Under each rotor of a drone sits a hollow aluminium pod, open below. This part closes it and carries the motor's speed controller. Datum: the rotor's axis, with x outward along the arm.

- Pod's underside: from x = -43 to 42 and 40 wide. The two inner corners are cut off by 7, and the outer end is arched by 5.
- Threads M2.5 in the pod at x = -31 and 33, 16 to either side.
- The hollow runs from x = -40 to 39 along the middle.
- Controller: potted, 50 x 24 x 9, its middle at x = -0.5. It is bonded to this part and touches nothing else, so its heat leaves here.
- The arm rises outward by 3 degrees. Rain that gets in must run out.
- Four per aircraft, 400 a year.

Since the controller touches only this cover, the cover is also its cooling plate, and that rules out plastic. A flat blank of 6061, 1 thick, is enough: it carries little more than the controller's weight, and the rotor's wash passes over its outer face. Laser cutting gives the outline without a tool.

The outline follows the pod's underside but stays 0.8 inside it, so a small shift of the screws never leaves an edge standing out. Four holes of 2.9 take the M2.5 screws.

The arm rises outward, so water collects at the inner end. One drain hole of 3 sits there, at x = -34. It opens into the hollow, and its edge is 7 clear of the controller's end at x = -25.5, so the bond can't block it.

The part in FreeCAD (millimetres):

```python
"""Pod cover."""

import FreeCAD as App
import Part
from FreeCAD import Vector

CLEAR = {2.5: 2.9, 3: 3.4, 4: 4.5}  # clearance holes
DRAIN_D = 3
POD_IN = -43
POD_OUT = 42
POD_W = 40
POD_CORNER = 7
POD_CROWN = 5
POD_COVER_T = 1
POD_DRAIN_X = -34  # at the cover's low end
POD_SCREWS = [(x, y) for x in (-31, 33) for y in (-16, 16)]


def pod_plan(inset=0.0):
    half, inner, outer = POD_W / 2 - inset, POD_IN + inset, POD_OUT - inset
    corner = POD_CORNER - 0.6 * inset
    points = [
        Vector(outer - POD_CROWN, half, 0),
        Vector(inner + corner, half, 0),
        Vector(inner, half - corner, 0),
        Vector(inner, corner - half, 0),
        Vector(inner + corner, -half, 0),
        Vector(outer - POD_CROWN, -half, 0),
    ]
    sides = Part.makePolygon(points).Edges
    crown = Part.Arc(points[-1], Vector(outer, 0, 0), points[0]).toShape()
    return Part.Face(Part.Wire(sides + [crown]))


cover = pod_plan(0.8).extrude(Vector(0, 0, POD_COVER_T))
holes = [Part.makeCylinder(CLEAR[2.5] / 2, POD_COVER_T + 2, Vector(x, y, -1)) for x, y in POD_SCREWS]
holes.append(Part.makeCylinder(DRAIN_D / 2, POD_COVER_T + 2, Vector(POD_DRAIN_X, 0, -1)))
cover = cover.cut(holes)

result = cover
Part.show(result)
```
